- Joins the roll joint of a robot's forearm to the bending joint of its wrist, round the gears for bend and tool turn.
- Datum: the wrist centre; x forward along the forearm, y along the bending axis.
- Roll reducer: face at x = −255, 184 mm across, eight M12 threads and a 10 mm dowel on a 160 mm circle.
- Gear sleeve from behind: 120 mm flange up to x = −249, 92 mm up to −200, then 80 mm up to −50; six M5 screws on a 106 mm circle.
- Bend reducer: face at y = 54, 150 mm across, eight M12 screws and an 8 mm dowel on a 122 mm circle.
- Journal: 56 mm across, enters at y = −55; six M5 screws on a 67 mm circle.
- Bevel gears, 82 mm across, turn at the centre.
- The head swings 125 degrees either way. Between y = −58 and 60 it stays 78 mm from the y axis where y is negative and 114 mm elsewhere; at full bend it stays 57 mm from the x axis in front of x = −170.
- Two nylon pads, 4 mm thick, stop the head just past full bend. They lie on the neck's top and underside from x = −191 to −139, where the head stays 61 mm from the x axis, and take two M4 screws each.
- Load: 1.4 kN m steady, 3.5 at start and stop.
- Holds grease, which goes in at an M10 x 1 plug in the neck's −y side; IP67; 200 a year.

Two crossing bores in a closed, stiff shell call for a casting. Ductile iron in printed sand cores needs no pattern at 200 a year, and no draft.

A neck 110 by 108 mm runs forward from a 194 mm flange. At 54 mm half height it passes under the head at full bend. Its 86 mm bore clears the 80 mm sleeve. At start and stop it sees 3.5 kN m over about 146,000 mm³, or 24 MPa, so stiffness rules. A cone and four ribs spread the load into the flange.

The sleeve's flange sits 6 mm deep in the rear face and centres body and reducer on each other. No cutter reaches the eight flange screws from the front, so their heads sit in slots milled from the sides.

At the wrist centre a 116 mm barrel ends in a 180 mm disc with a 150 mm pilot for the bend reducer, and opposite in a 56 mm bore for the journal. Dowel slots clock both reducers.

CAD program (FreeCAD, mm):

```python
"""Wrist body."""

import math
import FreeCAD as App
import Part
from FreeCAD import Vector

FOREARM = 1280
PITCH = {4: 0.7, 5: 0.8, 12: 1.75}
CLEARANCE = {12: 13.5}
TAP_DRILL = {4: 3.3, 5: 4.2, 12: 10.2}
LEAD_IN = 0.5
SLIP = 0.04
DOWEL_FLOAT = 1  # either way along its slot


def on_x(x=0, y=0, z=0, way=1):
    """A plane that faces along X; its own y is Z."""
    return App.Placement(Vector(x, y, z), App.Rotation(Vector(0, way, 0), Vector(0, 0, 1), Vector(way, 0, 0), "ZXY"))


def on_y(x=0, y=0, z=0, way=1):
    """A plane that faces along Y; its own x is X."""
    return App.Placement(Vector(x, y, z), App.Rotation(Vector(1, 0, 0), Vector(0, 0, -way), Vector(0, way, 0), "ZXY"))


def on_z(x=0, y=0, z=0, way=1):
    return App.Placement(Vector(x, y, z), App.Rotation(Vector(1, 0, 0), Vector(0, way, 0), Vector(0, 0, way), "ZXY"))


def side(y):
    """The side view's plane at y: its own x and y are X and Z, and it faces the near side."""
    return on_y(y=y, way=-1)


def about_z(angle, x=0, y=0):
    return App.Placement(Vector(x, y, 0), App.Rotation(Vector(0, 0, 1), angle))


def polar(radius, angle):
    return radius * math.cos(math.radians(angle)), radius * math.sin(math.radians(angle))


def ring(diameter, count, start=0):
    return [polar(diameter / 2, start + 360 * k / count) for k in range(count)]


def belt(wheels):
    """An outline drawn anticlockwise round equal circles (x, y, radius)."""
    centres = [Vector(x, y, 0) for x, y, _ in wheels]
    r = wheels[0][2]
    following = centres[1:] + centres[:1]
    ways = [(b - a).normalize() for a, b in zip(centres, following)]
    outs = [Vector(way.y, -way.x, 0) * r for way in ways]
    edges = []
    for k, centre in enumerate(centres):
        bend = (ways[k - 1] - ways[k]).normalize() * r
        edges.append(Part.Arc(centre + outs[k - 1], centre + bend, centre + outs[k]).toShape())
        edges.append(Part.LineSegment(centre + outs[k], following[k] + outs[k]).toShape())
    return Part.Face(Part.Wire(edges))


def panel(x0, x1, y0, y1, r):
    """The corner circles of a rounded rectangle."""
    return (x0 + r, y0 + r, r), (x1 - r, y0 + r, r), (x1 - r, y1 - r, r), (x0 + r, y1 - r, r)


def slab(plane, wheels, height):
    """An outline extruded from a plane."""
    shape = belt(wheels).extrude(Vector(0, 0, height))
    shape.Placement = plane
    return shape


def revolved(section, plane):
    """A section of (radius, height) points, revolved about the plane's normal."""
    points = [Vector(r, 0, h) for r, h in section]
    face = Part.Face(Part.makePolygon(points + points[:1]))
    shape = face.revolve(Vector(0, 0, 0), Vector(0, 0, 1), 360)
    shape.Placement = plane
    return shape


def barrel(plane, diameter, start, end, x=0, y=0):
    shape = Part.makeCylinder(diameter / 2, end - start, Vector(x, y, start))
    shape.Placement = plane
    return shape


def seat(plane, diameter, depth):
    """A machined bore with its lead-in; the plane lies at its mouth and faces out."""
    r = diameter / 2
    return revolved([(0, -depth), (r, -depth), (r, -LEAD_IN), (r + LEAD_IN, 0), (0, 0)], plane)


def clearance_holes(size, plane, points, grip):
    """The plane lies under the screws' heads and faces out; grip reaches to the tapped piece."""
    return [barrel(plane, CLEARANCE[size], -grip, 0, x, y) for x, y in points]


def tapped_holes(size, length, plane, points, grip):
    """The plane lies under the screws' heads and faces out; grip reaches to the tapped piece."""
    thread = math.ceil(length - grip + 1.5 * PITCH[size])
    drilled = math.ceil(thread + 2.5 * PITCH[size])
    holes = []
    for x, y in points:
        holes.append(barrel(plane, size, -grip - thread, -grip, x, y))
        holes.append(barrel(plane, TAP_DRILL[size], -grip - drilled, -grip, x, y))
    return holes


def dowel_slot(size, plane, point):
    """A short slot that points at a joint's axis: its flanks clock the dowel, and the pilot alone centres. The plane lies in the joint, on its axis, and faces into the slotted piece."""
    diameter, length = size
    outline = [(way * DOWEL_FLOAT, 0, (diameter + SLIP) / 2) for way in (-1, 1)]
    x, y = point
    return slab(plane * about_z(math.degrees(math.atan2(y, x)), x, y), outline, length / 2 + 2)


MEDIUM_DOWEL = (10, 30)
SMALL_DOWEL = (8, 20)
ZERO_HOLE = 6, 10


def radial(axis, radius, angle, height):
    """A plane on the rim of something round, which faces out."""
    return axis * about_z(angle) * on_x(radius, z=height)


def zero_hole(axis, radius, angle, height):
    """Each joint has two, one in either link, which take the pins of a gauge at the joint's zero"""
    diameter, depth = ZERO_HOLE
    return barrel(radial(axis, radius + 1, angle, height), diameter, -depth, 0)


J4_FACE = 1025
SLEEVE_FLANGE = 120
BODY_REAR, BODY_FLANGE = J4_FACE - FOREARM, (194, 22)
NECK, NECK_BORE, BODY_END = (55, 54, 22), 86, 116  # half width, half height, corner
J5_FACE, J5_DISC = 54, (180, 28, 58)
SLEEVE_RECESS = on_x(BODY_REAR, way=-1), SLEEVE_FLANGE, 6
SLEEVE_SEAT = on_x(BODY_REAR + 6, way=-1), 92, 52
J5_PILOT = on_y(y=J5_DISC[2]), 150, J5_DISC[2] - J5_FACE
CARTRIDGE = 56
JOURNAL_SEAT = side(-NECK[0]), CARTRIDGE, 14
J4_CARRIER_SCREWS = 12, on_x(BODY_REAR + 19), [polar(80, a * hand) for a in (25, 77, 103, 155) for hand in (1, -1)], 19
HEAD_SLOTS = [(on_y(BODY_REAR + 19, y - math.copysign(10, y), z, math.copysign(1, y)), panel(0, 17, -18.5, 18.5, 8.4)) for y, z in J4_CARRIER_SCREWS[2]]
SLEEVE_SCREWS = 5, 16, on_x(BODY_REAR, way=-1), ring(106, 6), 6
J5_CARRIER_SCREWS = 12, 70, on_y(y=110), [polar(61, a * hand) for a in (20, 60, 100, 140) for hand in (1, -1)], 110 - J5_FACE
JOURNAL_SCREWS = 5, 25, side(-72), ring(67, 6, 30), 72 - NECK[0]
J4_CARRIER_DOWEL = MEDIUM_DOWEL, on_x(BODY_REAR), polar(80, 51)  # pushed into its reducer by hand; the wrist body shuts it in
J5_CARRIER_DOWEL = SMALL_DOWEL, on_y(y=J5_FACE, way=-1), (61, 0)  # likewise
BODY_PIN_HOLES = [
    dowel_slot(*J4_CARRIER_DOWEL),
    dowel_slot(*J5_CARRIER_DOWEL),
    zero_hole(on_x(), BODY_FLANGE[0] / 2, 0, BODY_REAR + 9),
    zero_hole(on_y(), J5_DISC[0] / 2, -90, 45),
]
NECK_PAD = (52, 32, 4)
NECK_PAD_SCREWS = [(4, 8, on_z(-165, 0, way * (NECK[1] + NECK_PAD[2]), way), [(-10, 0), (18, 0)], NECK_PAD[2]) for way in (1, -1)]
PLUG_PAD = panel(-165, -111, -22, 22, 4), 3
# Grease port through the wall, closed by a DIN 906 M10x1 plug
NECK_PLUG = barrel(side(-NECK[0] - PLUG_PAD[1]), 10, -(NECK[0] + PLUG_PAD[1] - NECK_BORE / 2 + 1), 0, -129, 0)


def wrist_body_casting():
    """Moulded in a pack of printed sand cores, which needs no draft."""
    (flange, thick), (half_y, half_z, corner), (disc, disc_from, disc_to) = BODY_FLANGE, NECK, J5_DISC
    root = BODY_REAR + thick
    casting = revolved([(0, BODY_REAR), (flange / 2, BODY_REAR), (flange / 2, root - 4), (flange / 2 - 4, root), (69, root), (52, root + 40), (0, root + 40)], on_x())
    pieces = [slab(on_x(root), panel(-half_y, half_y, -half_z, half_z, corner), -root)]
    for turn in (0, 90):
        corners = [(root - 2, -94), (root + 42, -52), (root + 42, 52), (root - 2, 94), (root - 2, -94)]
        rib = Part.Face(Part.makePolygon([Vector(x, y, -6) for x, y in corners])).extrude(Vector(0, 0, 12))
        pieces.append(rib.rotated(Vector(0, 0, 0), Vector(1, 0, 0), turn))
    # Turned half round, so that the seam lies inside the neck
    pieces.append(revolved([(0, -half_y), (44, -half_y), (45, -half_y + 1), (BODY_END / 2 - 4, -half_y + 1), (BODY_END / 2, -half_y + 6), (BODY_END / 2, disc_from - 8), (BODY_END / 2 + 8, disc_from),
                            (disc / 2 - 5, disc_from), (disc / 2, disc_from + 5), (disc / 2, disc_to), (0, disc_to)], on_y() * about_z(180)))
    pieces.append(slab(side(1 - half_y), PLUG_PAD[0], PLUG_PAD[1] + 1))
    for piece in pieces:
        casting = casting.fuse(piece)
    casting = casting.removeSplitter()
    casting = casting.cut(barrel(on_x(), NECK_BORE, BODY_REAR, -20))
    return casting.cut(barrel(on_y(), NECK_BORE + 2, JOURNAL_SEAT[2] - half_y, disc_to))


body = wrist_body_casting()
cuts = [seat(*bore) for bore in (SLEEVE_RECESS, SLEEVE_SEAT, J5_PILOT, JOURNAL_SEAT)]
cuts += BODY_PIN_HOLES
for floor, outline in HEAD_SLOTS:
    cuts.append(slab(floor, outline, BODY_FLANGE[0] / 2))
cuts += clearance_holes(*J4_CARRIER_SCREWS)
for screws in (J5_CARRIER_SCREWS, JOURNAL_SCREWS, SLEEVE_SCREWS, *NECK_PAD_SCREWS):
    cuts += tapped_holes(*screws)
cuts.append(NECK_PLUG)
for tool in cuts:
    body = body.cut(tool)

result = body.removeSplitter()
Part.show(result)
```
